The lift drive of a crystal puller hangs on this plate, which bolts to a column with two M8 slots 50 mm apart, its face 60 mm behind the upright lift screw's axis. All units mount 40 mm behind that axis, at these heights from the slide's foot: the slide, 102 mm wide, from 0 to 822, with M5 screws 10 mm to each side at 52, 262, 562 and 772, and on top of it a bearing housing 60 mm wide, up to 862; a scale tape 10 mm wide, 68 mm to the left, from 327 to 747; a brake housing with M6 threads 30 mm to each side at 960.5, whose lead goes out to the rear at 963; and a clutch with M6 foot screws 64 mm to each side at 1024 and 1136, its round body of 126 mm reaching from 1041 to 1125. The column ends at 886 with some 11 kg of drive above it, a flange overhead limits the height to 1152, and 10 kg hangs 280 mm in front of the screw; six clips with M5 screws hold cables on the plate's back; 20 a year.

Slide, brake and clutch must share the screw's axis, so one faced plate carries them all. It is milled from 20 mm aluminium, 150 mm wide and 1148 high. The scale tape's outer edge, at 73 mm, just fits on that width.

The clutch is too thick to stand in front of the plate: its radius is 63 mm and the face is only 40 mm from the axis. The top is therefore a fork with a 100 mm gap, which clears the body by 1.0 mm at the arms' front edges. Its arms carry the clutch's feet. The 11 kg of drive bends them with 108 x 50 = 5400 N mm, or 2.1 MPa across the M6 holes.

Eight M8 screws hold the plate to the column. The hanging load gives 98 x 0.34 = 33 N m, only 44 N over the 750 mm between the outer rows. Their heads are sunk, because the slide lies over six of them and the bearing housing over the other two. Two 6 mm dowel holes, 680 mm apart, are reamed together with the slide, which avoids close tolerances on separate holes.

The part in CadQuery (millimetres):

```python
"""Back plate."""

import math
import cadquery as cq

CAB_D = 680
CLIP_OFF = 7
COLUMN_PITCH = 50
SCREW_Y = 280
BACK_W, BACK_T, BACK_Z, BACK_TOP, FORK_W, FORK_Z, FORK_R = 150, 20, 1030, 2178, 100, 2035, 8
BACK_Y = CAB_D / 2 - BACK_T - SCREW_Y
BACK_BOLTS = [(x, z) for z in (80, 330, 580, 830) for x in (-COLUMN_PITCH / 2, COLUMN_PITCH / 2)]
BACK_SINK = (15, 11)  # so deep that the screws fill the slot nuts
BACK_CLIPS = {"lift": (11, [(50, 2007, -90)]), "lift leads": (11, [(50, 2157, -90)]), "clutch": (5, [(-70, 2015, -90)]),
              "limits": (7, [(70, 1290, 90)]), "upper limit": (4, [(70, z, 90) for z in (1550, 1800)])}  # behind the plate: bore; the cables' x, z and slope
END_T = 12
SLIDE_BOLTS = [(x, z) for z in (40, 250, 550, 760) for x in (-10, 10)]
SLIDE_TAP = 10
SLIDE_DOWEL_D = 6
SLIDE_DOWELS = [(0, z) for z in (60, 740)]
GEAR_Z = 1918
GEAR_FRAME_Z = (-43, 60)
BRAKE_Z = GEAR_Z + GEAR_FRAME_Z[1]
BRAKE_H = 25
BRAKE_LEAD = 15
BRAKE_LEAD_HOLE = 6
BRAKE_BOX_BOLTS = [(x, BRAKE_H / 2) for x in (-30, 30)]
CLUTCH_Z = 2030
CLUTCH_BOLTS = [(x, z) for x in (-64, 64) for z in (24, 136)]
PITCH = {5: 0.8}
CLEAR = {6: 6.6, 8: 9}


def sin(degrees):
    return math.sin(math.radians(degrees))


def cos(degrees):
    return math.cos(math.radians(degrees))


def shifted(points, z):
    return [(p[0], p[1] + z) for p in points]


def clip_at(d, x, z, slope):
    """The place of a P-clip whose cables pass over this point of a face."""
    off = d / 2 + CLIP_OFF
    return x - off * sin(slope), z + off * cos(slope)


BACK_CLIP_TAPS = shifted([clip_at(d, *spot) for d, spots in BACK_CLIPS.values() for spot in spots], -BACK_Z)

top, fork = BACK_TOP - BACK_Z, FORK_Z - BACK_Z
plate = (
    cq.Workplane("XZ", origin=(0, BACK_Y, 0))
    .polyline([
        (-BACK_W / 2, 0), (BACK_W / 2, 0), (BACK_W / 2, top), (FORK_W / 2, top),
        (FORK_W / 2, fork), (-FORK_W / 2, fork), (-FORK_W / 2, top), (-BACK_W / 2, top),
    ])
    .close()
    .extrude(-BACK_T)
    .edges("|Y")
    .edges(cq.selectors.BoxSelector((-FORK_W / 2 - 1, BACK_Y - 1, fork - 1), (FORK_W / 2 + 1, BACK_Y + BACK_T + 1, fork + 1)))
    .fillet(FORK_R)
)

plate = plate.pushPoints(BACK_BOLTS).cboreHole(CLEAR[8], *BACK_SINK)

# Blind threads; the core hole goes three pitches deeper.
plate = (
    plate.pushPoints(shifted(SLIDE_BOLTS, END_T)).hole(5 - PITCH[5], SLIDE_TAP + 3 * PITCH[5])
    .pushPoints(shifted(SLIDE_BOLTS, END_T)).hole(5, SLIDE_TAP)
)

plate = (
    plate.pushPoints(shifted(SLIDE_DOWELS, END_T)).hole(SLIDE_DOWEL_D)
    .pushPoints(shifted(BRAKE_BOX_BOLTS, BRAKE_Z - BACK_Z)).hole(CLEAR[6])
    .pushPoints([(0, BRAKE_Z + BRAKE_LEAD - BACK_Z)]).hole(BRAKE_LEAD_HOLE)
    .pushPoints(shifted(CLUTCH_BOLTS, CLUTCH_Z - BACK_Z)).hole(6)  # M6
    .pushPoints(BACK_CLIP_TAPS).hole(5)  # M5
)

result = plate
```
